This sheet builds the middle 19 mm of a servo motor's rotor. It carries flux from flat ferrite magnets to the air gap, and holds the magnets at 3,000 rpm.

- Eight magnets, 10 mm thick and 20 mm radially, stand between the poles at 0° and every 45° on, from 17 to 37 mm radius. They slide in from the end.
- Stator bore: 80 mm, with a 0.6 mm gap at the poles' middles.
- Torque must be smooth, so the field should fade toward the poles' edges.
- Shaft seat: 25.96 mm, with a keyway 4 mm wide at 90°, its floor 11.5 mm from the axis.
- Eight 5 mm rods at 30 mm radius, at 22.5° and every 45° on.
- The press delivers one blank a stroke.
- 30,000 rotors a year.

Separate poles would leak least, but a press with one blank a stroke would need eight strokes a layer. I join the poles to an inner ring by 0.7 mm webs, thin enough to saturate, and accept that leakage. The sheet is 0.5 mm M400-50A from a progressive die.

Each magnet window has 0.08 mm of play all round. Outer hooks leave a 7 mm opening, so they overlap the 10 mm magnet by 1.5 mm a side and are 1.26 mm thick. A 19 g block pulls with 0.019 x 0.027 x 314² = 51 N, which they carry easily. Inner hooks stop it inward, and a hollow behind them blocks flux.

The pole faces have 25.5 mm radius, less than the rotor's own 39.4 mm, so the gap opens from 0.6 to 1.5 mm at their edges. A 3.96 mm tab enters the keyway and fixes the poles' angle.

The model, in CadQuery:

```python
"""Rotor lamination."""

from math import cos, radians, sin
import cadquery as cq

SHEET = 0.5
POLES = 8
ROTOR_D = 78.8
CROWN_R = 25.5
MAGNET_IN = 17
MAGNET_OUT = 37
MAGNET_T = 10
MAGNET_PLAY = 0.08
HOOK_GAP = 7
ROD_D = 5
ROD_R = 30
CORE_BORE_D = 26
KEYWAY_W, KEYWAY_FLOOR, TAB_PLAY = 4, 11.5, 0.04  # a tab on every sheet drives the shaft, and sets the poles' angle on it


def polar(r, angle):
    return r * cos(radians(angle)), r * sin(radians(angle))


def ring_of(r, start, count=4):
    return [polar(r, start + 360 * k / count) for k in range(count)]


def mirrored(half):
    """A symmetric outline from its upper half."""
    return [*((p[0], -p[1], *p[2:]) for p in half if p[1]), *reversed(half)]


def outline(corners):
    """A sheet through corners (u, v) or (u, v, radius)."""
    sheet = cq.Workplane("XY").polyline([c[:2] for c in corners]).close().extrude(SHEET)
    for u, v, radius in (c for c in corners if len(c) > 2):
        sheet = sheet.edges(cq.selectors.NearestToPointSelector((u, v, SHEET / 2))).fillet(radius)
    return sheet


POLE_PITCH = 360 / POLES
ROTOR_FLAT = (ROTOR_D / 2 - CROWN_R) * cos(radians(POLE_PITCH / 2)) + CROWN_R
ROTOR_OUTLINE = [(*p, CROWN_R) for p in ring_of(ROTOR_FLAT / cos(radians(POLE_PITCH / 2)), POLE_PITCH / 2, POLES)]
RODS = ring_of(ROD_R, POLE_PITCH / 2, POLES)
ROD_HOLE = ROD_D + 0.1
TAB_W, TAB_TIP = KEYWAY_W - TAB_PLAY, KEYWAY_FLOOR + 0.2
WINDOW_IN, WINDOW_OUT, WINDOW_SIDE = MAGNET_IN - MAGNET_PLAY, MAGNET_OUT + MAGNET_PLAY, MAGNET_T / 2 + MAGNET_PLAY
MAGNET_WINDOW = mirrored([(ROTOR_D / 2 + 1, HOOK_GAP / 2), (WINDOW_OUT, HOOK_GAP / 2), (WINDOW_OUT, WINDOW_SIDE), (WINDOW_IN, WINDOW_SIDE),
                          (WINDOW_IN, 3.8), (16.2, 3.8, 0.3), (15.5, 6.04, 0.3), (13.9, 5.37, 0.4), (15.3, 0, 12)])
skew = 0

lamination = outline(ROTOR_OUTLINE).rotate((0, 0, 0), (0, 0, 1), skew)
window = outline(MAGNET_WINDOW)
for k in range(POLES):
    lamination = lamination.cut(window.rotate((0, 0, 0), (0, 0, 1), skew + k * POLE_PITCH))

rod_holes = cq.Workplane("XY").pushPoints(RODS).circle(ROD_HOLE / 2).extrude(SHEET)
core_bore = cq.Workplane("XY").circle(CORE_BORE_D / 2).extrude(SHEET)
tab = cq.Workplane("XY").center(0, TAB_TIP + 1).rect(TAB_W, 2).extrude(SHEET).edges("|Z").fillet(0.3)
lamination = lamination.cut(rod_holes).cut(core_bore).union(tab)

result = lamination
```
